Needed: twelve a year, two per robot, of the plate that joins a kicker's forward arm to its upright lever, so that the front frame can be unscrewed.

Both are 20 mm square tubes with flush outer faces, and the arm butts against the lever's front. The datum is where their centre lines cross. In the arm, two M4 bolts lie 18 and 40 ahead, on its centre line. In the lever, four M3 threads lie 4.5 to each side, at 3 below and 16 above.

If the striking bar jams from above at full cylinder force, each side is loaded with 114 N downward, 131 ahead of the datum. Missed kicks add blows that we haven't measured. A laser scanner looks across 48 above the datum; stay 8 clear of its plane.

All six screws enter one flush face, so a flat L is enough. It is laser-cut from 3 mm mild steel, deburred and powder coated.

The long leg is 20 mm high, as the arm is, and runs 52 ahead, past the front bolt. The short leg covers the lever's width and rises to 27, past the upper screws and well under the scanner's plane.

The inner corner, 10 ahead of the datum, is the weak spot. A jam puts 114 N × 121 mm = 13.8 N m there. With 3 × 20² / 6 = 200 mm³ that is 69 MPa, under a third of the steel's yield. The rest is kept for the blows. A 3 mm radius eases the corner.

The four lever screws share the moment at about 10.5 mm from their middle, some 350 N each. The holes are 4.5 and 3.4 mm.

The model, in build123d:

```python
"""Gusset."""

from functools import cache
from math import radians, sin, tan
from build123d import *

SIDES = (-1, 1)
AFT = (1, 0, 0)
RIGHT = (0, 1, 0)
PLATE = 3
CLEAR = {3: 3.4, 4: 4.5, 5: 5.5, 6: 6.6}
PIVOT_X = -81
TUBE = 20
ARM_Z = 74
ARM_BOLT_XS = (-121, -99)
GUSSET_FRONT, GUSSET_TOP, LEVER_SCREW_X, LEVER_SCREW_ZS = -133, 101, 4.5, (71, 90)


def outline(points, plane=Plane.XY):
    """A face through the points. A third number rounds that corner, or chamfers it if it is negative."""
    corners = []
    for k, point in enumerate(points):
        before, here, after = (Vector(*points[(k + i) % len(points)][:2]) for i in (-1, 0, 1))
        size = point[2] if len(point) > 2 else 0
        a, b = (before - here).normalized(), (after - here).normalized()
        half = radians(a.get_angle(b)) / 2
        reach = size / tan(half) if size > 0 else -size
        crown = here + (a + b).normalized() * (size / sin(half) - size) if size > 0 else None
        corners.append((here + a * reach, crown, here + b * reach))
    edges = []
    for (start, crown, end), following in zip(corners, corners[1:] + corners[:1]):
        if crown is not None:
            edges.append(Edge.make_three_point_arc(start, crown, end))
        elif (end - start).length > 1e-6:
            edges.append(Edge.make_line(start, end))
        if (following[0] - end).length > 1e-6:
            edges.append(Edge.make_line(end, following[0]))
    return Face(Wire(edges)).moved(Location(plane))


def facing(way, *points):
    """Places at the points, with their Z along the way."""
    return [Location(Plane(p, x_dir=RIGHT if way[0] else AFT, z_dir=way)) for p in points]


def holes(d, depth, way, points):
    """Holes in a face that looks along the way."""
    with Locations(*facing(way, *points)):
        Hole(d / 2, depth)


@cache
def make_gusset():
    """Joins an arm to its lever. The origin is on the datum, half way through the plate, and -X is ahead."""
    front, half, top = GUSSET_FRONT - PIVOT_X, TUBE / 2, GUSSET_TOP - ARM_Z
    with BuildPart() as gusset:
        extrude(outline([(front, -half, 1), (half, -half, 1), (half, top, 1), (-half, top, 1), (-half, half, 3), (front, half, 1)], Plane.XZ), PLATE / 2, both=True)
        holes(CLEAR[4], PLATE, RIGHT, [(x - PIVOT_X, 0, 0) for x in ARM_BOLT_XS])
        holes(CLEAR[3], PLATE, RIGHT, [(a * LEVER_SCREW_X, 0, z - ARM_Z) for a in SIDES for z in LEVER_SCREW_ZS])
    return gusset.part


result = make_gusset()
```
